- Carries one wheel of a toy robot and brings the drive to it.
- Z runs outward from the inner end of the inner bush.
- Bronze bushes with 3 mm bores lie at Z 0 to 3 and Z 13 to 16. A fixed stop stands at Z −0.4.
- Between them a 40-tooth nylon gear, from Z 10.4 to 12.6, must turn with the axle.
- Beyond Z 16.2 a nylon clutch piece must turn with it too. There is room for the axle as far as Z 21.
- Wheel load: 25 N across the axle at Z 19, and 20 N sideways at the tread, 17.9 mm from the axis. Torque: up to 60 mN m.
- Indoor use, some damp hands.
- 200,000 a year.

Turning this from bar would cut most of the metal away, because the gear needs a shoulder much thicker than the bearings. At 200,000 a year I have it cold-headed from wire, which gathers the thick parts and reduces the nose in a few blows.

The journals are ground to 2.96 mm, 0.04 mm under the bushes. The worst bending is where the nose begins: 25 N x 2.8 mm + 20 N x 17.9 mm = 428 N mm, or about 200 MPa, which needs a shove test.

The gear sits on a knurled 3.8 mm collar and is pressed against a 4.8 mm shoulder, so its place needs no measuring. The shoulder also stops the axle moving outward, with 0.2 mm of play to the bush. The nose is 2.8 mm, smaller than the journal so that the outer bush slides over it, and is knurled to drive the clutch piece. Nickel plating keeps rust off.

The part in FreeCAD (millimetres):

```python
"""Axle. Z counts from the middle of the robot: the brief's Z 0 is 8.5 here."""

import FreeCAD as App
import Part
from FreeCAD import Vector

end_play = 0.2
case_rim = 21.5
axle_gear_z = 18.9
axle_d, axle_play, axle_start, axle_end = 3, 0.04, 8.5, 29.2  # the journals are ground
collar_d, nose_d = 3.8, 2.8  # knurled seats of the gear and the clutch star
shoulder_d, shoulder_t = 4.8, 0.6  # the gear is pressed home against it
bush_length = 3
collar_span, hub_start = (axle_gear_z, case_rim - end_play - shoulder_t), case_rim + bush_length + end_play


def peg(root, tip, d):
    """A round post along Z, d across."""
    return Part.makeCylinder(d / 2, tip - root, Vector(0, 0, root))


def make_axle():
    axle = peg(axle_start, hub_start, axle_d - axle_play).multiFuse([
        peg(*collar_span, collar_d),  # knurled; driven by the gear
        peg(collar_span[1], collar_span[1] + shoulder_t, shoulder_d),
        peg(hub_start, axle_end, nose_d),  # knurled; drives the clutch star
    ]).removeSplitter()
    axle = axle.makeChamfer(0.3, [min(axle.Edges, key=lambda e: e.CenterOfMass.z)])
    return axle.makeChamfer(0.2, [max(axle.Edges, key=lambda e: e.CenterOfMass.z)])


result = make_axle()
Part.show(result)
```
